Last gear of a small toy's foot drive, 200,000 a year. It turns the wheel axle at about 100 rpm, greased, in a closed box.
- Torque on the axle: 19 mN m running, 100 mN m for half a second when the wheels are held.
- It is driven by an acetal pinion of 9 teeth, module 0.5, 20°, shifted out by 0.4 module, with 5.8 mm tip and 3.5 mm root diameter, 9.8 mm away. The ratio is 30:9.
- Along the axle, from its middle: the box's wall stands at −4.4 mm, the pinion spans −4.25 to −1, and another gear sweeps past from −1 upward.
- The axle has a knurled seat of 2.6 mm that ends at a 3.2 mm shoulder at −1.45.
- Round the gear the box leaves 8.25 mm of radius.

Thirty teeth follow from the ratio. They are shifted in by 0.4 module, as much as the pinion is shifted out, and the tip diameter is 15.8 mm. At 9.8 mm centres the tips clear the pinion's root by 9.8 − 7.9 − 1.75 = 0.15 mm.

PA6 runs against the acetal pinion because unlike plastics wear each other less. The teeth are 2.65 mm wide, which fills the space between the box's wall and the passing gear, with room to run.

Running, a tooth carries 19 / 7.5 = 2.5 N. Held, it carries 13 N, or about 50 MPa at the root if one tip takes it all. Damp nylon stands little more, so the half-second limit matters.

The bore is 2.55 mm, pressed over the knurl up to the shoulder, which sets the gear's place. A 4.8 mm hub stands 0.15 mm beyond the teeth and runs against the wall. It is injection moulded with all teeth in one mould half.

CAD program (build123d, mm):

```python
"""Output gear."""

import math
from build123d import *

BOSS_DRAFT = 0.6
LEAD = 0.3
PIN_PRESS = 0.05
MODULE = 0.5
PRESSURE_ANGLE = 20
SHIFT = 0.4
BACKLASH = 0.05
WHEEL_TEETH = 30
PINION_DEPTHS, WHEEL_DEPTHS = (1.3, 1), (0.8, 1.6)  # tip above and root below the pitch circle, in modules
AXLE_SEAT_D = 2.6
GEAR_ROOM = 4.4
GEAR_STEP = 1.45
GEAR_PLAY = 0.15
CASE_BEARING_D = 4.4


def tan(angle):
    return math.tan(math.radians(angle))


def polar(radius, angle, centre=(0, 0)):
    return centre[0] + radius * math.cos(math.radians(angle)), centre[1] + radius * math.sin(math.radians(angle))


def outline(corners, z=0, grow=0):
    """A face at height z through corners (x, y) or (x, y, radius), set out by grow."""
    spots = [Vector(c[0], c[1], z) for c in corners]
    hand = math.copysign(1, sum(a.cross(b).Z for a, b in zip(spots, spots[1:] + spots[:1])))
    bends = []
    for k, here in enumerate(spots):
        before, after = (here - spots[k - 1]).normalized(), (spots[(k + 1) % len(spots)] - here).normalized()
        turn = hand * math.atan2(before.cross(after).Z, before.dot(after))
        out = (before + after).cross(Vector(0, 0, hand)).normalized()
        here += out * grow / math.cos(turn / 2)
        if len(corners[k]) > 2 and corners[k][2]:
            radius = math.copysign(max(corners[k][2] + grow * math.copysign(1, turn), 0.1), turn)
            leg = radius * math.tan(turn / 2)
            bends.append((here - before * leg, here - out * radius * (1 / math.cos(turn / 2) - 1), here + after * leg))
        else:
            bends.append((here,))
    edges = []
    for last, bend in zip(bends[-1:] + bends, bends):
        edges += [Edge.make_line(last[-1], bend[0])] + ([Edge.make_three_point_arc(*bend)] if len(bend) > 1 else [])
    return Face(Wire(edges))


def turned(profile, at=(0, 0)):
    """A profile (radius, z) revolved about the upright through at."""
    with BuildPart() as solid:
        revolve(Plane.XZ * outline(profile), Axis.Z)
    return solid.part.moved(Pos(*at))


def post(d, at, tip, root, lead=0, draft=BOSS_DRAFT):
    """A round boss, peg or core pin: d across at its tip, with a lead-in, and thicker toward its root."""
    way, r = math.copysign(lead, root - tip), d / 2
    return turned([(0, tip), *([(r - lead, tip)] if lead else []), (r, tip + way), (r + abs(root - tip) * tan(draft), root), (0, root)], at)


def bore(d, at, mouth, floor, lead=LEAD, draft=0):
    """The room of a hole that is d across behind the lead-in at its mouth, and narrows by the draft."""
    way, r = math.copysign(1, floor - mouth), d / 2
    chamfered = [(r + lead + 0.1, mouth - 0.1 * way), (r, mouth + lead * way)] if lead else [(r, mouth - 0.1 * way)]
    return turned([(0, mouth - 0.1 * way), *chamfered, (r - abs(floor - mouth) * tan(draft), floor), (0, floor)], at)


def pitch_r(teeth):
    return MODULE * teeth / 2


def depths(teeth):
    return PINION_DEPTHS if teeth < WHEEL_TEETH else WHEEL_DEPTHS


def tip_r(teeth):
    return pitch_r(teeth) + MODULE * depths(teeth)[0]


GEAR_END = GEAR_ROOM - GEAR_PLAY


def teeth(count, z0, z1):
    """Involute teeth, the first on +X. Pinions are shifted out, and wheels in by as much."""
    shift, pitch, tip = math.copysign(SHIFT, 12 - count), pitch_r(count), tip_r(count)
    base, root = pitch * math.cos(math.radians(PRESSURE_ANGLE)), pitch - MODULE * depths(count)[1]
    foot = 1 if shift > 0 else 1.12  # a wheel's teeth widen toward their root
    involute = lambda r: math.tan(a := math.acos(min(base / r, 1))) - a
    half = lambda r: math.degrees((MODULE * (math.pi / 2 + 2 * shift * tan(PRESSURE_ANGLE)) - BACKLASH / 2) / (2 * pitch) + involute(pitch) - involute(r))
    start, step = max(base, root + 0.15), 360 / count
    radii = (start, (start + tip) / 2, tip)
    with BuildPart() as wheel:
        with BuildSketch(Plane.XY.offset(z0)):
            with BuildLine():
                for k in range(count):
                    for way in (-1, 1):
                        Line(polar(root, k * step + way * foot * half(start)), polar(start, k * step + way * half(start)))
                        ThreePointArc(*(polar(r, k * step + way * half(r)) for r in radii))
                    Line(polar(tip, k * step - half(tip)), polar(tip, k * step + half(tip)))
                    Line(polar(root, k * step + foot * half(start)), polar(root, (k + 1) * step - foot * half(start)))
            make_face()
        extrude(amount=z1 - z0)
    return wheel.part


with BuildPart() as gear:
    add([teeth(WHEEL_TEETH, GEAR_PLAY - GEAR_END, -GEAR_STEP), post(CASE_BEARING_D + 0.4, (0, 0), -GEAR_END, -GEAR_STEP, draft=0)])
    add(bore(AXLE_SEAT_D - PIN_PRESS, (0, 0), -GEAR_STEP, -GEAR_ROOM, 0.1), mode=Mode.SUBTRACT)

result = gear.part
```
